Design the watertight body for a small inspection camera that tilts by 95 degrees each way between two fork arms 43 mm apart; the fork's throat lies 36 mm behind the tilt axis. It holds a 22 mm square camera board, whose face sits 10 mm ahead of the axis on two M2 screws at opposite corners, 9 mm off centre each way, with a lens tube 14 mm across and 14.5 long. Two LEDs shine forward, 21 mm above and below the lens, on 6.8 mm round boards that are notched toward it for their wires. Windows are 2 mm thick, 20 and 12 mm across, on 1.5 mm O-rings under a faceplate with four M1.6 screws, 5.5 mm to each side and 11.5 mm above and below the lens. On both sides a pivot screws in: M6 x 0.75, with a 10 mm shoulder 18.5 mm from the middle on a 1 mm O-ring. A 3 x 2 mm magnet for a home switch sits in the right side, 13 mm behind and 10 above the axis. Three 1.2 mm leads already hang from the right pivot's hole when the body is lowered into the fork. It holds 0.5 bar. 300 a year.

Pores in a casting could leak here, so I mill the body from 6061 and anodise it. It is 42 mm wide, 0.5 mm clear of each arm, and 46 long. Two lobes of 7.5 mm radius carry the LEDs, so only they reach 28.5 mm above and below the axis, and the rest stays at 22.

From behind, a room 32.5 mm across takes the board's corners. It is flattened to 24 mm between the pivots, which leaves walls 9 mm thick for their threads. A lid closes it on an O-ring inside its four screws.

Each window lies in a seat 2.15 mm deep, with a ring groove down to 3.2. That squeezes the 1.5 mm ring to 1.2, by 20 %, and keeps the glass off the metal. Slanted 2 mm holes lead the LEDs' wires into the room. A groove 4.8 wide and 1.2 deep down the right side hides the three leads while the body goes in.

The model, in build123d:

```python
"""Capsule."""

import math
from build123d import *

PITCH = {1.6: 0.35, 2: 0.4, 2.5: 0.45, 3: 0.5, 4: 0.7, 5: 0.8, 6: 1.0, 8: 1.25}
TAP_DRILL = {1.6: 1.25, 2: 1.6, 2.5: 2.05, 3: 2.5, 4: 3.3, 5: 4.2, 6: 5.0, 8: 6.8}
GROOVE_W = 2.0
GROOVE_DEPTH = 1.15
LEAD = 0.4  # lead-in of the lid's seat
EDGE = 0.6  # bevel round the front face
GLASS_T = 2
TILT_HOME_AT = (-13, 10)
TILT_MAGNET_DEPTH = 2.5
TRUNNION_SEAT = 10.02
TRUNNION_THREAD = 6
TRUNNION_SHOULDER = 18.5
TRUNNION_RING = (8.2, 0.75)
CAPSULE_BACK, CAPSULE_FRONT, CAPSULE_Y, CAPSULE_Z = -18, 28, 21, 22
EYE_Z = 21
EYE_R = 7.5
FACE_SCREWS = [(y, z) for y in (-5.5, 5.5) for z in (-11.5, 11.5)]
WINDOW_D, EYE_GLASS_D, EYE_WELL = 20, 12, 6
GLASS_SEAT, GLASS_GROOVE = GLASS_T + 0.15, GLASS_T + 1.2  # depths of a glass's seat and of its O-ring's groove: the glass lies on the ring, clear of the metal
CAMERA_ROOM = 33
CAMERA_WALL = 12
CAMERA_X = 10
CAMERA_SCREWS = [(-9, -9), (9, 9)]
LID_SEAT = 2
LID_SEAL = 37
EYE_WIRE_L = 17
LID_SCREWS = [(y, z) for y in (-17, 17) for z in (-18, 18)]
LEAD_GROOVE_W, LEAD_GROOVE_DEPTH = 4.8, 1.2  # the capsule's three leads lie in it while it is lowered into the fork
X, Y, Z = Vector(1, 0, 0), Vector(0, 1, 0), Vector(0, 0, 1)
CUT = Mode.SUBTRACT


def polar(r, angle):
    return r * math.cos(math.radians(angle)), r * math.sin(math.radians(angle))


def at(point, way=Z, x=None):
    """A place whose z axis points along way."""
    return Location(Plane(point, x_dir=x or (Y if abs(Vector(way).X) > 0.99 else X), z_dir=way))


def side(y):
    """A sketch plane with x and z as its axes; it faces -y."""
    return Plane.XZ.offset(-y)


def front(x):
    """A sketch plane with y and z as its axes; it faces +x."""
    return Plane.YZ.offset(x)


def shape(*points):
    """A closed outline; a third number rounds that corner."""
    face = Face(Wire.make_polygon([p[:2] for p in points]))
    for p in points:
        if len(p) > 2:
            face = face.fillet_2d(p[2], [face.vertices().sort_by_distance(p[:2])[0]])
    return face if face.normal_at().Z > 0 else -face


def disc(d):
    return Face(Wire.make_circle(d / 2))


def section(*points):
    """Half of a turned piece: (radius, z) all round."""
    return Plane.XZ * shape(*points)


def hole(*rows, point=False, lead=0):
    """A hole of rows (diameter, depth) below z = 0, flat or ending in the drill's point."""
    points, top = [(0, 0)], 0
    for d, depth in rows:
        points += [(d / 2 + lead, 0), (d / 2, -lead)] if lead and not top else [(d / 2, -top)]
        points.append((d / 2, -depth))
        top = depth
    return Solid.revolve(section(*points, (0, -top - 0.3 * d * point)), 360, Axis.Z)


def tapped(d, depth):
    return hole((d, depth), (TAP_DRILL[d], depth + 3 * PITCH[d]), point=True)


def sink(tool, way, points):
    """Cuts that hole at each point of a face that looks along way."""
    add([at(p, way) * tool for p in points], mode=CUT)


def window_seal(glass_d):
    """Inner and outer diameter of the groove for the O-ring under a glass: squeezed between glass and floor, the ring holds the air in and the water out."""
    return glass_d - 3.5, glass_d + 0.2


def window_seat(glass_d, *well):
    """The hole for a glass on its O-ring, and the well behind it."""
    inner, outer = window_seal(glass_d)
    return hole((outer, GLASS_SEAT), *well) + Pos(0, 0, -GLASS_SEAT) * Solid.extrude(Face(Wire.make_circle(outer / 2), [Wire.make_circle(inner / 2)]), -Z * (GLASS_GROOVE - GLASS_SEAT))


def top_edges(part, axis, end=-1):
    """Round the outside of the last face along that axis."""
    return part.faces().sort_by(axis)[end].outer_wire().edges()


def capsule_section():
    with BuildSketch() as s:
        RectangleRounded(2 * CAPSULE_Y, 2 * CAPSULE_Z, 4)
        with Locations((0, EYE_Z), (0, -EYE_Z)):
            Circle(EYE_R)
        fillet([v for v in s.vertices() if abs(v.X) < EYE_R + 0.1], 7)
    return s.sketch


def camera_room():
    """Round, but for the two walls that hold the trunnions."""
    with BuildSketch() as s:
        Circle(CAMERA_ROOM / 2 - 0.25)
        Rectangle(2 * CAMERA_WALL, 2 * CAMERA_ROOM, mode=Mode.INTERSECT)
        fillet([v for v in s.vertices() if abs(v.X) > CAMERA_WALL - 0.1], 6.5)
    return s.sketch


def eye_wire(s):
    """Where the slanted wire hole of the upper (s = 1) or lower (s = -1) LED begins, and its way in: from the notch of the LED's board to beside the camera's."""
    run, drop = polar(1, 20)
    way = Vector(-run, 0, -s * drop)
    return Vector(CAPSULE_FRONT - EYE_WELL, 0, s * (EYE_Z - 2.7)) - way * 2.5, way


with BuildPart() as p:
    extrude(front(CAPSULE_BACK) * capsule_section(), CAPSULE_FRONT - CAPSULE_BACK)
    chamfer(top_edges(p, Axis.X), EDGE)
    for z, glass_d, well in ((0, WINDOW_D, (15, CAPSULE_FRONT - CAMERA_X)), (EYE_Z, EYE_GLASS_D, (7, EYE_WELL)), (-EYE_Z, EYE_GLASS_D, (7, EYE_WELL))):
        sink(window_seat(glass_d, well), X, [(CAPSULE_FRONT, 0, z)])
    sink(tapped(1.6, 3.6), X, [(CAPSULE_FRONT, y, z) for y, z in FACE_SCREWS])
    # the camera's room, the seats of lid, trunnions and home magnet, the groove for the leads
    sink(hole((CAMERA_ROOM, LID_SEAT), lead=LEAD), -X, [(CAPSULE_BACK, 0, 0)])
    extrude(front(CAPSULE_BACK) * camera_room(), CAMERA_X - CAPSULE_BACK, mode=CUT)
    extrude(front(CAPSULE_BACK) * (disc(LID_SEAL + GROOVE_W) - disc(LID_SEAL - GROOVE_W)), GROOVE_DEPTH, mode=CUT)
    sink(tapped(2.5, 5), -X, [(CAPSULE_BACK, y, z) for y, z in LID_SCREWS])
    sink(tapped(2, 4.2), -X, [(CAMERA_X, y, z) for y, z in CAMERA_SCREWS])
    sink(hole((3.1, TILT_MAGNET_DEPTH)), -Y, [(TILT_HOME_AT[0], -CAPSULE_Y, TILT_HOME_AT[1])])
    extrude(side(-CAPSULE_Y) * shape(*((s * LEAD_GROOVE_W / 2, z) for s, z in ((-1, -CAPSULE_Z), (1, -CAPSULE_Z), (1, 0), (-1, 0)))), -LEAD_GROOVE_DEPTH, mode=CUT)
    pilot = CAPSULE_Y - TRUNNION_SHOULDER
    for s in (-1, 1):
        sink(hole((TRUNNION_SEAT, pilot), (TRUNNION_RING[0], pilot + TRUNNION_RING[1]), (TRUNNION_THREAD, CAPSULE_Y - CAMERA_WALL + 1), lead=0.3), s * Y, [(0, s * CAPSULE_Y, 0)])
        start, way = eye_wire(s)
        add(Location(Plane(start, z_dir=-way)) * hole((2, EYE_WIRE_L)), mode=CUT)

result = p.part
```
